Each end of a sweeping robot's main roller runs in a sealed double-row 3204 bearing, 20 × 47 × 20.6 mm. We want a removable housing that holds this bearing in a 6 mm steel arm.

Datum is the arm's outer face. The arm has a 60.3 mm hole and three M6 threads on a 76 mm circle. The bearing's inner end must lie 21 mm inboard. Further inboard, the roller's 50 mm hub ends 31 mm from the datum at the driven end and 37 mm at the other, and a 27 mm shaft shoulder passes into the housing. Round the hub turns the roller's core, 112 mm across, which ends 27 mm from the datum at the driven end and 33 mm at the other, and can shift 1.5 mm either way along its axis. Outboard, at the driven end, a belt pulley's rim turns 11 mm away, and screw heads must clear it. A standard 47 mm bore circlip, 1.75 mm thick, may be used.

The belt pulls with up to 900 N, 30 mm outboard of the bearing's middle. Speed is 450 rpm, in dust and spray. 400 a year.

The bearing seat, locating spigot and flange must be concentric, so this is a turned part. I use 6061-T6, which is light, machines quickly and needs no paint in the seat. The outside is turned first. Then the cup is held on its spigot for the seat and the circlip groove.

A 60 mm spigot centres in the arm's hole and leaves 6.5 mm of wall round the bearing. It reaches 25 mm inboard, at least 6 mm short of the roller's hub, but at the driven end only 2 mm short of the roller's core, or 0.5 mm once the core has shifted outboard. A lip with a 41 mm bore stops the outer ring there and leaves the shaft shoulder free. The circlip closes the other end, so belt pull cannot walk the bearing out.

Outside the arm, a 90 mm flange carries three 6.6 mm holes on the 76 mm circle. It is 6 mm thick. With low button heads of 3.3 mm the stack is 9.3 mm, which passes the pulley's rim with 1.7 mm to spare.

The part in FreeCAD (millimetres):

```python
"""Bearing cup. Z runs outboard along the roller's axis; the arm's outer face, the datum, lies at z = 337."""

import math
import FreeCAD as App
import Part
from FreeCAD import Vector


def ring(diameter, count, start=0):
    return [(diameter / 2 * math.cos(a), diameter / 2 * math.sin(a)) for a in (math.radians(start + 360 * k / count) for k in range(count))]


CARRIER_X = 331
CARRIER_SHEET = 6
BEARING_X, BEARING_WIDTH, CUP_D, CUP_SCREWS = 316, 20.6, 60, ring(76, 3, 30)  # 3204 double-row bearings, which bear the overhung pulley


def holes(body, spots, diameter, start, end):
    return body.cut([Part.makeCylinder(diameter / 2, end - start, Vector(x, y, start)) for x, y in spots])


def turned(profile):
    """A body of revolution about Z from corners (diameter, z)."""
    points = [Vector(d / 2, 0, z) for d, z in profile]
    face = Part.Face(Part.makePolygon(points + points[:1]))
    return face.revolve(Vector(0, 0, 0), Vector(0, 0, 1), 360)


ARM_FACE, CLIP_X = CARRIER_X + CARRIER_SHEET, BEARING_X + BEARING_WIDTH
CUP_FACE = ARM_FACE + 6
BEARING_CUP = [(41, BEARING_X - 4), (CUP_D - 2, BEARING_X - 4), (CUP_D, BEARING_X - 3), (CUP_D, ARM_FACE), (90, ARM_FACE), (90, CUP_FACE - 1), (88, CUP_FACE), (49, CUP_FACE), (47, CUP_FACE - 1),
               (47, CLIP_X + 1.85), (49.5, CLIP_X + 1.85), (49.5, CLIP_X), (47, CLIP_X), (47, BEARING_X), (41, BEARING_X)]  # groove for a DIN 472 circlip

cup = turned(BEARING_CUP)
cup = holes(cup, CUP_SCREWS, 6.6, ARM_FACE, CUP_FACE)

result = cup
Part.show(result)
```
